Each controller of our rinse dryer needs a shelf between the cabinet's posts; two per machine, 120 a year. With drive and relays it carries 5 kg.

Origin: shelf top, below the middle of the controller's front edge; x right, y rearward; millimetres.

- The posts' inner faces are at x -165 and 241, but the welded frame varies by a millimetre or two. M6 screws enter the posts at y 24.5 and 522.9, 15 below the top.
- Front panel at y 12, rear cover at y 535.
- Controller: M4 screws from below at x ±135, y 70 and 195.
- Motor drive: M4 at (0, 359) and (0, 521). Two relays: M4 at y 385, x 111, 163, 174 and 226. These are screwed from above, with no access beneath.

The air is damp but there is no spray.

The load hangs between posts 498 mm apart, so the sheet needs edges that stand on end. Two flanges folded down, 24 mm deep in 2 mm sheet, do this. If each takes half of 5 kg at mid-span, it sees 3.1 N m and 16 MPa. The same flanges take the post screws, 15 mm below the top.

I make the shelf 402.8 mm wide between posts nominally 406 apart. The 3.2 mm left over is packed with washers, as many as each frame needs, so a narrow frame still takes the shelf and a wide one isn't pulled in.

Drive and relays get pressed-in M4 nuts, since nobody can hold a nut below; the controller's feet have plain 4.5 mm holes. The nuts must be the hardened stainless kind made for stainless sheet, as ordinary ones don't bite into 304 and would spin. A 230 x 170 mm window lies under the controller.

304 stands damp air without paint. Laser cutting and two bends make the whole piece, with no tooling.

CAD program (FreeCAD, mm):

```python
"""Shelf. Its top is z = 0; x and y start below the middle of the controller's front edge."""

from math import radians, sin
import FreeCAD as App
import Part
from FreeCAD import Vector

PX = Vector(1, 0, 0)
PZ = Vector(0, 0, 1)
SIDES = (-1, 1)


def aim(point, way):
    """A place whose z axis points that way."""
    return App.Placement(point, App.Rotation(PZ, way))


CLEAR = {3: 3.4, 4: 4.5, 5: 5.5, 6: 6.6, 8: 9}
CLINCH = {3: (4.2, 6.3, 1.5), 4: (5.4, 7.9, 2), 6: (8.7, 11, 4)}  # self-clinching nuts: hole, body, height
WIDTH = 480
TILT = 10
SLOPE_LENGTH = 1138
NECK_Y = SLOPE_LENGTH * sin(radians(TILT))
FRONT_T = 25
SIDE_T = 12
INNER_X = WIDTH / 2 - SIDE_T
WASHER = (12, 6.4, 1.6)
TUBE = 25
CROSS_LENGTH = 2 * (INNER_X - TUBE)
FRAME_BACK = 746
FRONT_POST_Y, REAR_POST_Y = FRONT_T + TUBE / 2, FRAME_BACK - TUBE / 2
HEAD_POST_Y = NECK_Y + FRONT_POST_Y
CONTROLLER_X = -38
CONTROLLER_Z = (1722, 1850)
CONTROLLER_RECESS = 10
BEZEL = (330, 56, 3)
CASE = (320, 250, 60)
SHEET_T = 2
SHELF_B, SHELF_RIM, SHELF_WINDOW, SHELF_WINDOW_Y = CROSS_LENGTH - 2 * WASHER[2], 24, (230, 170, 12), 140  # washers, as many as it takes, pack it out to the welded posts
CASE_FEET = [(s * 135, y) for s in SIDES for y in (70, 195)]
SHELF_SCREW_Z = [z - CASE[2] / 2 - 15 for z in CONTROLLER_Z]
DRIVE, HEATER_RELAY = (150, 110, 58), (40, 45, 23)
SHELF_UNITS = [
    (DRIVE, App.Placement(Vector(0, 440, 0), App.Rotation(PZ, 90))),
    (HEATER_RELAY, App.Placement(Vector(137, 385, 0), App.Rotation())),
    (HEATER_RELAY, App.Placement(Vector(200, 385, 0), App.Rotation())),
]


def drill(shape, places, d, depth):
    """Holes that go in against each place's z axis."""
    tool = Part.makeCylinder(d / 2, depth, Vector(0, 0, -depth))
    return shape.cut([tool.transformed(place.toMatrix()) for place in places])


def hood(low, high, r):
    """Block from corner to corner, its two top edges along y rounded."""
    size = high - low
    box = Part.makeBox(size.x, size.y, size.z, low)
    edges = [e for e in box.Edges if abs(e.CenterOfMass.z - high.z) < 0.001 and e.BoundBox.YLength > 1]
    return box.makeFillet(r, edges)


def folded(left, right, front, back, rim, t):
    """Sheet with a rim down each side, bent at an inner radius of t; left and right are the middles of the rims."""
    outside = hood(Vector(left - t / 2, front, -rim), Vector(right + t / 2, back, 0), 2 * t)
    inside = hood(Vector(left + t / 2, front - 1, -rim - 1), Vector(right - t / 2, back + 1, -t), t)
    return outside.cut(inside)


def unit_ears(size):
    return [App.Placement(Vector(s * (size[0] / 2 + 6), 0, 0), App.Rotation()) for s in SIDES]


origin = NECK_Y + CONTROLLER_RECESS + BEZEL[2]
front, back = NECK_Y + FRONT_T + 2 - origin, FRAME_BACK - 2 - origin
left, right = (s * (SHELF_B - SHEET_T) / 2 - CONTROLLER_X for s in SIDES)
drop = SHELF_SCREW_Z[0] - CONTROLLER_Z[0] + CASE[2] / 2

part = folded(left, right, front, back, SHELF_RIM, SHEET_T)
part = drill(part, [aim(Vector(right + SHEET_T, y - origin, drop), PX) for y in (HEAD_POST_Y, REAR_POST_Y)], CLEAR[6], WIDTH)
part = drill(part, [aim(Vector(x, y, 0), PZ) for x, y in CASE_FEET], CLEAR[4], SHEET_T)
part = drill(part, [place * ear for size, place in SHELF_UNITS for ear in unit_ears(size)], CLINCH[4][0], SHEET_T)

length, width, radius = SHELF_WINDOW
window = Part.makeBox(length, width, SHEET_T, Vector(-length / 2, SHELF_WINDOW_Y - width / 2, -SHEET_T))
window = window.makeFillet(radius, [e for e in window.Edges if e.BoundBox.ZLength > 1])
part = part.cut(window)

result = part
Part.show(result)
```
